- Last cell in an objective's lens stack; holds three lens groups on one axis. Depths run rearward from its front face.
- Brass barrel bore 18.99 mm, full size as far as 8.1 mm. A threaded ring, 14.2 mm inside, presses forward at 9.6 mm.
- Groups: a 9.8 mm doublet, rear rim at 10.65 mm; an 8 mm lens, front rim at 11.48 mm; a 10.8 mm doublet, front rim at 13.25 mm. The light between the first two is 5.1 mm across.
- The triplet in front, 11.5 mm across, reaches in to 3.05 mm and may be shifted 0.2 mm sideways.
- A screw in the barrel wall at 5.8 mm ends 0.24 mm short of the bore; it must never press on this part.
- Behind the ring: a 14.2 mm passage. When the stack is pushed back, it narrows from 17 mm on, to an 11.6 mm opening at 19.5 mm.
- Gaps within 0.005 mm; 600 a year.

Three separate cells would add two joints, each with its own error in gap and centring. One turned brass cell puts all the seats on one axis.

The first doublet goes in from the front, against a web 0.84 mm thick with a 5.1 mm opening. The single lens seats on the web's other side, and the last doublet follows it from the rear on its own step. Each bore is 0.05 mm larger than its glass, for cement.

The mouth is 13 mm wide, 0.75 mm clear of the triplet all round, so the 0.2 mm shift is free. Outside, two lands of 18.985 mm guide the cell. Between them a 15 mm waist keeps the barrel's screw off it, even if the screw is a little long. The waist ends at 7 mm, so the rear land has 1.1 mm of bore to bear on, and the 1.6 mm screw still clears it by 0.4 mm. A waist that ran on to 7.8 mm would leave the land only 0.3 mm, too little to count on.

The tail is 13.6 mm across and ends at 16.6 mm, so it passes the ring and stops 0.4 mm short of the narrowing. The last doublet stands out behind the tail, to 19.55 mm; at 10.8 mm across it clears even the 11.6 mm opening. The seats and the front face are lapped.

The model, in build123d:

```python
"""Rear cell. A doublet goes in from the front, lens 12 and the rear doublet from behind. The waist keeps the guide screw off the stack.

The origin is on the cell's rear end, 16.6 mm behind its front face, and z runs forward. Names that end in _Z are heights above the objective's rear end.
"""

import math
from itertools import accumulate
from build123d import *

EDGE = 0.2  # edge break; it clears the corner radius that the lathe leaves in the mating piece
LEAD = 0.3  # lead-in of fine threads and close fits
NICKEL = 0.005  # on the inner barrel, which is drawn before plating
SHOULDER_Z = 4.9
TIP_Z = SHOULDER_Z + 44.74
LENS_SUNK = 0.02  # the doublet is cemented on a gauge, so far under the tip that a slide meets metal
FACES = [
    (0, 2.1, 0.25), (-2.33, 2.1, 5.64), (-4.32, 8.64, 0.12),  # front doublet, S-BSL7 and S-LAH58
    (-169, 13.4, 2.34), (-15.76, 14.2, 0.12),  # meniscus, S-NBH56
    (10.53, 16.4, 3.51), (26.2, 15.4, 1.96),  # meniscus, S-FPL51
    (0, 16.2, 1), (0, 16.2, 0.26),  # phase plate in the pupil, B270
    (81, 15.6, 0.7), (7.99, 13.7, 7.05), (-11.02, 13.7, 0.12),  # doublet, S-NBH56 and S-FPL51
    (16.36, 14.6, 0.6), (7.44, 11.5, 6.4), (-7.14, 11.5, 0.6), (-32.6, 11.5, 0.12),  # triplet, N-KZFS4, S-FPL53 and N-KZFS2
    (5.62, 9.8, 3.64), (0, 9.8, 2.65), (3.33, 5.1, 2.74),  # doublet, S-FPM2 and S-NBH56
    (-4.9, 5.1, 0.6), (86.5, 8, 1.15),  # biconcave lens, N-KZFS5
    (-8.16, 6.6, 0.6), (28.3, 10.8, 5), (-8.31, 10.8, 0),  # rear doublet, N-KZFS2 and S-NBH56
]
VERTEX_Z = [TIP_Z - depth for depth in accumulate([LENS_SUNK] + [face[2] for face in FACES])]
FRONT_FACE = {3: 3, 4: 5, 5: 9, 6: 10, 7: 12, 8: 13, 9: 14, 10: 16, 11: 17, 12: 19, 13: 21, 14: 22}  # of each lens
LENS_D = {n: max(FACES[k][1], FACES[k + 1][1]) for n, k in FRONT_FACE.items()}
CEMENT = 0.05  # on the diameter; each lens is centred on its cell's outside before the cement sets
STACK_D = 19
CELL_PLAY = 0.005
CELL_D = STACK_D - 2 * NICKEL - CELL_PLAY
TRIPLET_CELL_Z = 22
REAR_FLANGE_Z = 12.4
REAR_CELL_Z = 5.4
MOUTH_D, MOUTH_Z, REAR_KNEE_Z, TAIL_D = 13, 18.2, 15.5, 13.6  # rear cell; its mouth clears the shifted triplet
REAR_WAIST = 15, 15, 4.6  # diameter, height and width; it clears the guide screw and leaves the rear land 1.1 of full bore


def section(base, *corners):
    """Half section through corners (diameter, height) or (diameter, height, chamfer), with its origin at height base."""
    with BuildSketch() as sketch:
        Polygon(*[(d / 2, z - base) for d, z, *_ in corners], align=None)
        for d, z, *size in corners:
            if size:
                chamfer(sketch.vertices().sort_by_distance((d / 2, z - base, 0))[0], size[0])
    return Plane.XZ * sketch.sketch


def groove(d_from, d_to, z, width):
    """Corners of a square groove, upward from height z."""
    return (d_from, z), (d_to, z), (d_to, z + width), (d_from, z + width)


def height(face, d=None):
    """Height of a lens face at diameter d, or at its rim."""
    radius, rim, _ = FACES[face]
    return VERTEX_Z[face] - (radius and radius - math.copysign(math.sqrt(radius**2 - (rim if d is None else d) ** 2 / 4), radius))


bore_11, bore_12, bore_13 = (LENS_D[n] + CEMENT for n in (11, 12, 13))
with BuildPart() as cell:
    revolve(section(
        REAR_CELL_Z, (bore_13, REAR_CELL_Z, LEAD), (TAIL_D, REAR_CELL_Z, LEAD), (TAIL_D, REAR_FLANGE_Z), (CELL_D, REAR_FLANGE_Z, EDGE),
        *groove(CELL_D, *REAR_WAIST), (CELL_D, TRIPLET_CELL_Z, LEAD), (MOUTH_D, TRIPLET_CELL_Z, EDGE), (MOUTH_D, MOUTH_Z), (bore_11, REAR_KNEE_Z),
        (bore_11, height(18)), (FACES[18][1], height(18)), (FACES[19][1], height(19)), (bore_12, height(19)),
        (bore_12, height(21), LEAD), (bore_13, height(21))), Axis.Z)

result = cell.part
```
